A camera cradle tilts between two housings on a fork, one driven and one idle. One design serves both: 40 a year, outdoors. Distances run along the tilt axis from the joint's output face.

- Stator: 56 mm diameter, from 9.5 to 27.5 mm, bonded. Windings reach 4 mm beyond each end.
- Rear bearing: 15 × 28 × 7 mm, from 28 mm, sliding against a 1.4 mm wave washer.
- Front shield: seats at 3 mm, with a 56 mm spigot and four M3 screws at 35 mm radius.
- Round board: 44 mm, at 41.4 mm, two M2 screws at 18.5 mm radius. Cap: 56 mm, at 44 mm, three M2 screws at 24.7 mm radius.
- Fork arm: its end is 36 mm wide, from 26 to 32 mm, and starts 33 mm behind the axis. From 56 mm behind the axis the arm is thicker, out to 38 mm. Two M4 holes lie 37.5 mm behind it, 22.6 mm apart. The arm's central channel is 8 mm wide and open on the inner side; up to 48 mm behind the axis it is cut right through. Two finished leads, 4.5 and 3 mm thick, must pass with their plugs from this channel to the board.
- Load: 130 N across the axis.

The rotor must run true in its stator, so the stator seat, the shield's spigot seat and the rear bearing seat should share one setting. I mill the housing from 6061 aluminium and bore all three from the front. The barrel is 62 mm outside, which leaves a 3 mm wall, or 2 mm at the well for the leads. Behind the stator the bore narrows to 53 mm and stops it. The bearing seat is 28.02 mm, so the ring slides, and a 23 mm lip backs the washer.

The fork arm enters a slot 6.05 mm wide. Its outer jaw is 8 mm thick, with sunk screw heads, and the M4 threads run 8 mm deep on the inner side. At 130 N the moment is 130 × 37.5 = 4.9 N m, or 216 N at each screw. Each also bears half the load, 65 N at right angles to that, which makes 225 N.

A 9 mm slot forks the inner jaw, and a well lies beneath the arm's end. The finished leads are laid in from the side, and their plugs pass through the well to the board with the arm still screwed fast.

CAD program (build123d, mm):

```python
"""Tilt housing. The inner jaw is forked, so the arm's channel lies open all along: finished leads are laid in, and their plugs go through the well to the cap's side."""

from math import cos, hypot, radians, sin
from build123d import *

PITCH = {2: 0.4, 2.5: 0.45, 3: 0.5, 4: 0.7, 5: 0.8, 6: 1.0}
CLEAR = {2: 2.4, 2.5: 2.9, 3: 3.4, 4: 4.5, 5: 5.5, 6: 6.6}
COUNTERBORE = {3: 6, 4: 7.5, 5: 9, 6: 11}
B6902 = (15, 28, 7)
REAR_SEAT, WAVE = round(B6902[1] + 0.02, 2), (23, 27.6, 0.3, 1.4)  # G7, so that the ring slides under its wave washer: bore, outside, sheet, fitted height
LEAD_IN = 0.5
BARREL_D = 62
BARREL_END = 34
RING_D = 56
RING_END = 44
SHIELD_T = 3
LUG_R, LUG_D, LUG_END, LUG_SLOPE, LUG_BLEND, ROOT_BLEND, ROOT_END = 35, 8.4, 16, 5, 3.2, 6.5, 40
STATOR_D = 56
STATOR_Z = (9.5, 27.5)
CAVITY_D, CAVITY_END, REAR_BOSS_D, REAR_BEARING_Z, REAR_LIP_D = 53, 35, 34, 28, 23
POCKET_D, POCKET_Z, BOARD_D, BOARD_Z, BOARD_SCREW_R, BOARD_BOSS_D = 45, 38, 44, 41.4, 18.5, 6
PHASE_HOLE = 4.5
PHASE_R = 19.5
PHASE_ANGLE = 135
LEAD_NOTCH = 9
CAP_SCREW_R = 24.7
SIDE_SCREW_Y = 11.3
SIDE_Z = (26, 38)
TONGUE_X = 33
TONGUE_TOP = 32
BLOCK_X, BLOCK_W, BLOCK_STEP, BLOCK_SCREW_X = 56, 39, (41, 20), 37.5
BLOCK_SLOT_END = 47
BLOCK_WELL = (30, 13)  # first x and floor of the well under that slot, which opens to the camera's side
TONGUE_SLOT = (TONGUE_X - 0.3, SIDE_Z[0] - 0.05, TONGUE_TOP)  # its end, and its two faces
CUT = Mode.SUBTRACT
CENTRE = [(0, 0)]


def disc(d, z0, z1, at=CENTRE, on=Plane.XY, mode=Mode.ADD):
    with BuildSketch(on.offset(z0)) as sketch:
        with Locations(*at):
            Circle(d / 2)
    extrude(sketch.sketch, amount=z1 - z0, dir=on.z_dir, mode=mode)


def bore(d, z0, z1, at=CENTRE, on=Plane.XY):
    disc(d, z0, z1, at, on, CUT)


def pad(x0, x1, y0, y1, z0, z1, r=0, on=Plane.XY, mode=Mode.ADD):
    with BuildSketch(on.offset(z0)) as sketch:
        with Locations(((x0 + x1) / 2, (y0 + y1) / 2)):
            RectangleRounded(abs(x1 - x0), abs(y1 - y0), r) if r else Rectangle(abs(x1 - x0), abs(y1 - y0))
    extrude(sketch.sketch, amount=z1 - z0, dir=on.z_dir, mode=mode)


def slot(run, d, z0, z1, at=CENTRE, turn=0, on=Plane.XY, mode=CUT):
    with BuildSketch(on.offset(z0)) as sketch:
        with Locations(*at):
            SlotCenterToCenter(run, d, rotation=turn)
    extrude(sketch.sketch, amount=z1 - z0, dir=on.z_dir, mode=mode)


def turned(profile, mode=Mode.ADD):
    """Revolves (diameter, z) corners about z."""
    with BuildSketch(Plane.XZ) as sketch:
        Polygon(*[(d / 2, z) for d, z in profile], align=None)
    revolve(sketch.sketch, Axis.Z, mode=mode)


def tapped(size, depth, at=CENTRE, on=Plane.XY):
    """Blind threads that go down from a plane, with the tap drill two pitches deeper."""
    bore(size, -depth, 0, at, on)
    bore(round(size - PITCH[size], 2), -depth - 2 * PITCH[size], 0, at, on)


def top(z):
    return Plane.XY.offset(z)


def under(z):
    """The plane at height z, seen from below; y runs the other way."""
    return Plane((0, 0, z), (1, 0, 0), (0, 0, -1))


def polar(r, count, start=0):
    return [(r * cos(radians(start + 360 * k / count)), r * sin(radians(start + 360 * k / count))) for k in range(count)]


def blend(sketch, radius, at_radius):
    """Rounds the inside corners where lugs or a root meet a barrel."""
    corners = sketch.vertices().filter_by(lambda v: abs(hypot(v.X, v.Y) - at_radius) < 1e-3 and abs(v.X * v.Y) > 1e-3)
    if corners:
        fillet(corners, radius)


def barrel_outline(d, root=None, lugs=()):
    """A circle with a root (length, width) along x and screw lugs at these angles."""
    with BuildSketch() as sketch:
        Circle(d / 2)
        if root:
            Rectangle(*root, align=(Align.MIN, Align.CENTER))
            blend(sketch, ROOT_BLEND, d / 2)
        for angle in lugs:
            with Locations(Rot(0, 0, angle) * Pos(LUG_R / 2, 0)):
                SlotCenterToCenter(LUG_R, LUG_D)
        if lugs:
            fillet(sketch.vertices().filter_by(lambda v: abs(hypot(v.X, v.Y) - d / 2) < 1e-3 and abs(min(abs(v.X), abs(v.Y)) - LUG_D / 2) < 1e-3), LUG_BLEND)
    return sketch.sketch


def barrel(root_l, root_w, root_end):
    """The outside of a motor housing, with its sloping lugs and the root of its arm."""
    root, tip = (root_l, root_w), 2 * LUG_R + LUG_D
    extrude(Pos(0, 0, SHIELD_T) * barrel_outline(BARREL_D, lugs=(90, 180, 270)), amount=LUG_END - SHIELD_T)
    turned([(tip - 2 * LUG_SLOPE, LUG_END), (tip + 2, LUG_END - LUG_SLOPE - 1), (tip + 2, LUG_END)], CUT)
    extrude(Pos(0, 0, SHIELD_T) * barrel_outline(BARREL_D, root), amount=min(root_end, BARREL_END) - SHIELD_T)
    if root_end > BARREL_END:
        extrude(Pos(0, 0, BARREL_END) * barrel_outline(RING_D, root), amount=root_end - BARREL_END)
    disc(BARREL_D, LUG_END, BARREL_END)
    disc(RING_D, BARREL_END, RING_END)


def cap_screws(turn):
    return polar(CAP_SCREW_R, 3, turn)


BOARD_SCREWS = polar(BOARD_SCREW_R, 2, 90)
CAP_TURN = 60


def motor_seats(cap_turn, notch_end):
    """The inside of a motor housing: stator seat, rear bearing seat, board pocket and the ways for leads."""
    seat_end, c = REAR_BEARING_Z + B6902[2] + WAVE[3], LEAD_IN
    turned([(0, SHIELD_T), (STATOR_D + 2 * c, SHIELD_T), (STATOR_D, SHIELD_T + c), (STATOR_D, STATOR_Z[1]), (CAVITY_D, STATOR_Z[1]), (CAVITY_D, CAVITY_END),
            (REAR_BOSS_D, CAVITY_END), (REAR_BOSS_D, REAR_BEARING_Z), (REAR_SEAT + 2 * c, REAR_BEARING_Z), (REAR_SEAT, REAR_BEARING_Z + c), (REAR_SEAT, seat_end),
            (REAR_LIP_D, seat_end), (REAR_LIP_D, BOARD_Z), (0, BOARD_Z)], CUT)
    bore(POCKET_D, BOARD_Z, RING_END)
    with BuildSketch(top(POCKET_Z)) as pocket:
        Circle(BOARD_D / 2)
        with Locations(*polar(BOARD_SCREW_R + 3, 2, 90)):
            SlotCenterToCenter(6, BOARD_BOSS_D, rotation=90, mode=CUT)
        blend(pocket, 2.1, BOARD_D / 2)
    extrude(pocket.sketch, amount=BOARD_Z - POCKET_Z, mode=CUT)
    pad(BOARD_SCREW_R, notch_end, -LEAD_NOTCH / 2, LEAD_NOTCH / 2, POCKET_Z, RING_END, 2.1, mode=CUT)
    bore(PHASE_HOLE, CAVITY_END, POCKET_Z, polar(PHASE_R, 1, PHASE_ANGLE))
    tapped(2, 4.5, BOARD_SCREWS, top(BOARD_Z))
    tapped(2, 4.5, cap_screws(cap_turn), top(RING_END))
    tapped(3, 6.5, polar(LUG_R, 4), under(SHIELD_T))


BLOCK_SINK = 4.2

screws, (well, floor) = [(BLOCK_SCREW_X, y) for y in (-SIDE_SCREW_Y, SIDE_SCREW_Y)], BLOCK_WELL
with BuildPart() as housing:
    barrel(BLOCK_X, BLOCK_W, ROOT_END)
    fillet(housing.edges().filter_by(Axis.Z).group_by(Axis.X)[-1], 2)
    pad(BLOCK_STEP[0], BLOCK_X, -BLOCK_W, BLOCK_W, 0, BLOCK_STEP[1], mode=CUT)
    pad(TONGUE_SLOT[0], BLOCK_X, -BLOCK_W, BLOCK_W, *TONGUE_SLOT[1:], mode=CUT)  # slot for the arm's tongue
    motor_seats(CAP_TURN, BLOCK_SLOT_END)
    pad(STATOR_D / 2 + 0.5, BLOCK_SLOT_END, -LEAD_NOTCH / 2, LEAD_NOTCH / 2, TONGUE_TOP - 1, ROOT_END, 2.1, mode=CUT)
    slot(BLOCK_SLOT_END - well - LEAD_NOTCH, LEAD_NOTCH, floor, TONGUE_TOP, [((well + BLOCK_SLOT_END) / 2, 0)])
    slot(2 * (BLOCK_X - BLOCK_STEP[0]) - LEAD_NOTCH, LEAD_NOTCH, BLOCK_STEP[1], TONGUE_SLOT[1], [(BLOCK_X, 0)])
    bore(COUNTERBORE[4], ROOT_END - BLOCK_SINK, ROOT_END, screws)
    bore(CLEAR[4], TONGUE_TOP, ROOT_END, screws)
    tapped(4, 8, screws, top(TONGUE_SLOT[1]))

result = housing.part
```
